- The vessel that measures a 25 ml shot of spirit, in view of the guest. The lid space above adds 5 ml; the parts inside take up 4 ml.
- Datum: the top face, sealed by a flat gasket 47.5 mm outside and 38 mm inside. Depths run downwards.
- A threaded collar slides on from below and pulls the vessel up to the lid. Its lip has a 41.2 mm bore, and its thread passes 48.4 mm.
- Valve stem: 11.9 mm, on the axis, rising 14 mm. Its 20 mm rubber washer must close on a floor at 28 mm. At rest its side ports lie 6 to 12 mm below that floor.
- An O-ring, 11.8 × 1.5 mm, must seal the stem below the ports.
- Return spring: 12.4 mm inside, 14.8 mm outside, pushing up at depth 44 mm with up to 28 N.
- A sleeve, 24.4 mm wide, rises with the stem from depth 48 and must stop at 34.
- Spirits, nightly washing. 120 a year.

Guests should see the shot, so the vessel is clear copolyester, turned from rod and polished. At 120 a year a mould would not pay.

Above the floor a cone widens from 29.6 to 36.6 mm over 28 mm and holds 24 ml. With the lid space added and the stem's parts taken off, that makes 25 ml. The outside tapers too, to 40.8 mm under the flange, so the collar's lip slides over it. The flange is 47.5 mm wide and 3 mm thick: it passes the thread and rests on the lip.

The floor is 6 mm thick, so its underside at 34 mm depth stops the sleeve. A 17.2 mm boss hangs 16 mm down from the floor's top and guides the stem in a 12 mm bore. That length covers the ports at rest and leaves room for the O-ring's groove beneath them. The boss's end seats the spring. Around it a skirt with a 25.2 mm bore receives the sleeve with 0.4 mm a side.

The model, in build123d:

```python
"""Chamber. Z = 0 is the skirt's lower end and Z points up; the brief's datum, the top face, lies at Z = 49."""

from build123d import *

HANGING = (Align.CENTER, Align.CENTER, Align.MAX)
TRIGGER_Z = 201
HUB_H = 13
SLEEVE_Z = TRIGGER_Z + HUB_H
SLEEVE_H = 30
STROKE = 14
CHAMBER_Z, CHAMBER_H, CHAMBER_D, CHAMBER_BORE = 243, 49, (28, 40.8), (29.6, 36.6)
SKIRT_BORE, SKIRT_H, FLOOR_T = 25.2, SLEEVE_Z + SLEEVE_H + STROKE - CHAMBER_Z, 6
FLANGE_D = 47.5
FLANGE_T = 3
STEM_D = 11.9
GUIDE_D = 12
GUIDE_L = 16
GUIDE_BOSS = 17.2
GLAND = 1.35
GROOVE_W = 2
SEAL_DEPTH = 2.2


def outline(points, plane=Plane.XY):
    return plane * Face(Wire.make_polygon(points))


def half_section(*points):
    """The (radius, height) outline of a round piece."""
    return outline(points, Plane.XZ)


def chamber_outside():
    return [(CHAMBER_D[0] / 2, 0), (CHAMBER_D[1] / 2, CHAMBER_H - FLANGE_T), (FLANGE_D / 2, CHAMBER_H - FLANGE_T), (FLANGE_D / 2, CHAMBER_H)]


floor = SKIRT_H + FLOOR_T
with BuildPart() as chamber:
    revolve(half_section((0, SKIRT_H), (SKIRT_BORE / 2, SKIRT_H), (SKIRT_BORE / 2, 0), *chamber_outside(),
                         (CHAMBER_BORE[1] / 2, CHAMBER_H), (CHAMBER_BORE[0] / 2, floor), (0, floor)))
    with Locations((0, 0, floor)):
        Cylinder(GUIDE_BOSS / 2, GUIDE_L, align=HANGING)
    Hole(GUIDE_D / 2)
    with Locations((0, 0, floor - GUIDE_L + SEAL_DEPTH)):  # groove for the O-ring that keeps the spring dry
        Cylinder(STEM_D / 2 + GLAND, GROOVE_W, mode=Mode.SUBTRACT)

result = chamber.part
```
